A camera looks down on a feeder from a boom. Design the upright that carries the boom.

Datum: the top of a floor-anchored foot plate, on the upright's axis.

1. The boom is a 40 mm square tube with 2 mm walls. Its axis lies 1,796 mm up and it runs 463 mm towards -x. With the camera it weighs 1.3 kg, centred 260 mm out.
2. The joint to the boom is permanent and closed outside. The camera's 6 mm cable runs inside the upright.
3. The cable leaves on the -y side, 430 mm up, through a grommet for a 22 mm hole.
4. Machine walls stand 31 mm from the axis on the -x side and 33 mm on the -y side.
5. The feeder beside it shakes at 45.5 and 53 Hz. The upright mustn't resonate there.

One per cell makes 60 a year, for indoor use.

The upright is a 50 x 50 x 4 mm tube with a welded cap. The boom, a 40 x 40 x 2 mm tube cut square, is welded all round to its -x side, over a hole that keeps the cable's way open inside. The upright leaves 6 and 8 mm to the machine walls.

Strength is no issue: the boom's 3.3 N m gives about 0.35 MPa. Sway matters. The tube's tip stiffness is 3 x 210,000 x 237,000 / 1,796³ = 25.8 N/mm. With some 3.8 kg moving, it sways at about 13 Hz, far below the feeder's 45.5. Higher modes, with the boom on, lie nearer. The boom and camera have about 0.12 kg m² about the corner. On an upright of the boom's own 40 x 40 x 2 mm tube, mitred to it, that would put the next sideways mode at about 41 Hz and the next one in the boom's plane at about 53, right on the feeder's. The 50 x 50 x 4 mm tube lifts these two modes to about 63 and 76 Hz. The modes are still to be tested. The price is that a knocked mast needs time to settle before a picture.

The tube ends 1,824 mm up, 8 mm over the boom's top, which leaves room for the boom's weld. The 4 mm cap lies on its end, set back 2 mm all round for its own weld. A 22 mm hole in the -x wall, 1,796 mm up, leads the cable into the boom. Its edges are rounded before the cap goes on, as a grommet there wouldn't survive the welding. The cable's outlet is a 22 mm hole through the -y wall only, and the 4 mm wall needs a grommet with a 4 mm groove.

The boom's designer is asked to cut the boom square, 438 mm long from the upright's side, and to put its own cable outlet 60 mm from the upright's axis. At 10 mm the upright would cut it off.

S235 tube is sawn, drilled, capped, welded to its neighbours and then coated.

The model, in build123d:

```python
"""Mast."""

from dataclasses import dataclass
from build123d import *

MAST = 50
MAST_WALL = 4
BOOM = 40  # the boom's square tube
WELD_ROOM = 8  # from the boom's top to the end of the mast's tube
MAST_H = 1826  # the boom's top, above the floor
MAST_FOOT, MAST_OUTLET_Z = (150, 10, 112), 440  # diameter, thickness, anchor circle


def outline(*points):
    """A face from its corners. A third number rounds that corner, or chamfers it if negative."""
    with BuildSketch() as sketch:
        Polygon(*[p[:2] for p in points], align=None)
        for u, v, size in [p for p in points if len(p) > 2]:
            corner = sketch.vertices().sort_by_distance((u, v, 0))[0]
            fillet(corner, size) if size > 0 else chamfer(corner, -size)
    face = sketch.face()
    return face if face.normal_at().Z > 0 else -face


def along_x(x=0, y=0, z=0, way=1):
    return Plane((x, y, z), (0, 1, 0), (way, 0, 0))


def along_y(x=0, y=0, z=0, way=1):
    return Plane((x, y, z), (1, 0, 0), (0, way, 0))


@dataclass(frozen=True)
class Holes:
    """Like holes in one face; the plane's normal points out of the work."""

    plane: Plane
    spots: list
    d: float
    depth: float
    kind: str = "plain"  # plain, tapped or reamed
    blind: bool = False
    counterbore: tuple = ()
    countersink: float = 0
    pitch: float = 0

    def places(self, sunk=True):
        """Where the head of each screw bears."""
        return [self.plane.location * Pos(u, v, -self.counterbore[1] if self.counterbore and sunk else 0) for u, v in self.spots]

    def threads(self):
        ends = [(p.position, (p * Pos(0, 0, -self.depth)).position) for p in self.places(False)]
        return [{"male": False, "d": self.d, "pitch": self.pitch, "from": list(a), "to": list(b)} for a, b in ends]


def drill(*patterns):
    for h in patterns:
        r, end = h.d / 2, h.depth
        side = [(r, 0), (r, -end)]
        if h.counterbore:
            side[:1] = [(h.counterbore[0] / 2, 0), (h.counterbore[0] / 2, -h.counterbore[1]), (r, -h.counterbore[1])]
        if h.countersink:
            side[:1] = [(h.countersink / 2, 0), (r, r - h.countersink / 2)]
        if h.blind and h.kind != "plain":
            r, end = ((h.d - h.pitch) / 2, end + 3 * h.pitch) if h.kind == "tapped" else (r - 0.1, end + 1)
            side += [(r, -h.depth), (r, -end)]
        section = Plane.XZ * outline((0, 0), *side, (0, -end - (0.6 * r if h.blind else 0)))
        with Locations(*h.places(False)):
            add(Solid.revolve(section, 360, Axis.Z), mode=Mode.SUBTRACT)


BOOM_Z = MAST_H - BOOM / 2 - MAST_FOOT[1]  # the boom's axis
MAST_L = BOOM_Z + BOOM / 2 + WELD_ROOM
GROMMET = 22


def mast_section():
    with BuildSketch() as section:
        RectangleRounded(MAST, MAST, 2 * MAST_WALL)
        RectangleRounded(MAST - 2 * MAST_WALL, MAST - 2 * MAST_WALL, MAST_WALL, mode=Mode.SUBTRACT)
    return section.face()


def mast_holes():
    """The cable's outlet, and its way into the boom."""
    return [Holes(along_y(y=-MAST / 2, z=MAST_OUTLET_Z - MAST_FOOT[1], way=-1), [(0, 0)], GROMMET, MAST_WALL),
            Holes(along_x(-MAST / 2, 0, BOOM_Z, -1), [(0, 0)], GROMMET, MAST_WALL)]


with BuildPart() as mast:
    extrude(mast_section(), amount=MAST_L)
    with BuildSketch(Plane.XY.offset(MAST_L)):  # the cap, set back for its weld
        RectangleRounded(MAST - MAST_WALL, MAST - MAST_WALL, 1.5 * MAST_WALL)
    extrude(amount=MAST_WALL)
    drill(*mast_holes())

result = mast.part
```
